- A small wedge that locks a filter cube in its dovetail on a microscope's filter turret. Users change cubes with a 2 mm key, so it must free the cube within one turn and must not get lost when the cube is out.
- It slides in a bore in the turret, square to the cube's side. The bore is made to suit and is open to the outside for fitting.
- Distances along the bore, from the cube's middle plane: the cube's flank at 15.58 mm on the bore's axis, leaning 30° from upright and outward toward the top; the clamp screw's axis at 25 mm, crossing at right angles.
- Clamp screw: M4, pitch 0.7 mm, 90° cone point with a 1 mm flat.
- The turret has 4 mm of metal below the bore's axis.
- The cube weighs under 0.1 kg.
- Four per product, 2,000 a year.

The gib has to turn the screw's push through a right angle, onto a sloping flank. I make it fully round, so it works however it is turned in its bore and comes off a lathe in one piece. Brass C360 turns easily and is softer than the steel screw.

The nose is a 120° cone. Its upper edge then leans 30° from upright, like the flank, and the two meet along a line. The tail is a 90° cone to match the screw's point. At 45° the gib moves as far as the screw: 0.7 mm for one turn, enough to release the cube.

The shank is 4 mm across and the head 5 mm, in bores 0.1 mm larger. The step in the bore lets the gib move 0.5 mm further in and then catches the head, so it cannot drop into the cube's place when the cube is removed. Outward, only the clamp screw's point holds it: about 2.5 mm back, or three and a half turns, the point clears the head and the gib can slide out of the bore's open end. The user's instructions must therefore say one turn, and that the screw stays in. Overall length is 8.1 mm.

The part in CadQuery (millimetres):

```python
"""Gib. The nose lies along the cube's flank, and the screw's point along the tail.

Drawn standing up: z runs outward along the bore, from the cube's middle plane.
"""

from math import radians, tan
import cadquery as cq

DISC_Z = 54
CLAMP_X = 25
GIB_Z = 51
GIB_D = 4
GIB_HEAD = 5
CONE_TIP = 0.5
CUBE_HALF = 15
DOVE_ANGLE, FLANKS = 30, {1: 4, -1: 2.5}  # the dovetail is higher on the gib's side, so a cube goes in one way only

DOVE_SLOPE = tan(radians(DOVE_ANGLE))
GIB_NOSE, GIB_END = CUBE_HALF + (GIB_Z - DISC_Z + FLANKS[1]) * DOVE_SLOPE, CLAMP_X - 2 * CONE_TIP
GIB_SHOULDER = GIB_END - 3
GIB = [(0, GIB_NOSE + CONE_TIP * DOVE_SLOPE), (CONE_TIP, GIB_NOSE + CONE_TIP * DOVE_SLOPE), (GIB_D / 2, GIB_NOSE + GIB_D / 2 * DOVE_SLOPE), (GIB_D / 2, GIB_SHOULDER),
       (GIB_HEAD / 2, GIB_SHOULDER), (GIB_HEAD / 2, GIB_END + CONE_TIP - GIB_HEAD / 2), (CONE_TIP, GIB_END), (0, GIB_END)]

result = cq.Workplane("XZ").polyline(GIB).close().revolve(360, (0, 0, 0), (0, 1, 0))
```
